The main switch on our survey float snaps into a panel, but the formed plastic roof under it is anywhere from 6.7 to 10 mm thick. Its wings need something thin and true to catch on.

Datum: the switch's centre on the roof, x lengthwise. The switch body is 29 x 15 mm, and its wings spring out 0.8 mm at each x end. They catch 2.8 mm below the bezel's underside, and a sponge gasket takes up 1.3 mm of that once squeezed. The bezel is 34 x 20 mm. The roof has an opening of 31.4 x 15.8 mm. Another fitting's edge lies at x = -34 mm. The switch is worked by thumb in rain and sun. Five a year.

The grip fixes the thickness: 2.8 - 1.3 = 1.5 mm. Sheet holds that closely where the formed roof cannot. I use 316 stainless, laser-cut flat, as its edge does not creep under the wings and it needs no paint in the rain.

The opening is 29.4 x 15.4 mm, 0.2 mm clear of the body all round. The roof's longer opening leaves the plate overhanging by 1 mm at each end, and there the wings catch.

The plate is 23 mm wide along the switch, so the 20 mm bezel and its gasket lie wholly on steel. It runs from x = -33 to 35 mm, 1 mm short of the next fitting, and widens to 34 mm over its first 15 mm. It is bonded to the roof with sealing adhesive, which needs no screw holes and closes the path under the plate.

CAD program (build123d, mm):

```python
"""Switch plate. The bright strip under the main switch, built about the rocker. The switch snaps into it."""

from build123d import *

CUT_PLAY = 0.4
ROCKER_X = 157
ROCKER_BODY = (29, 15, 20)
LEGEND_T, LEGEND_FROM, LEGEND_STEP, LEGEND_TO, LEGEND_WIDE, LEGEND_NARROW = 1.5, 124, 139, 192, 34, 23

start, step, end = LEGEND_FROM - ROCKER_X, LEGEND_STEP - ROCKER_X, LEGEND_TO - ROCKER_X
with BuildPart() as plate:
    with BuildSketch() as plan:
        with Locations((start, 0)):
            Rectangle(step - start, LEGEND_WIDE, align=(Align.MIN, Align.CENTER))
            Rectangle(end - start, LEGEND_NARROW, align=(Align.MIN, Align.CENTER))
        fillet(plan.vertices(), 1.5)
        RectangleRounded(ROCKER_BODY[0] + CUT_PLAY, ROCKER_BODY[1] + CUT_PLAY, 2.5, mode=Mode.SUBTRACT)
    extrude(amount=LEGEND_T)

result = plate.part
```
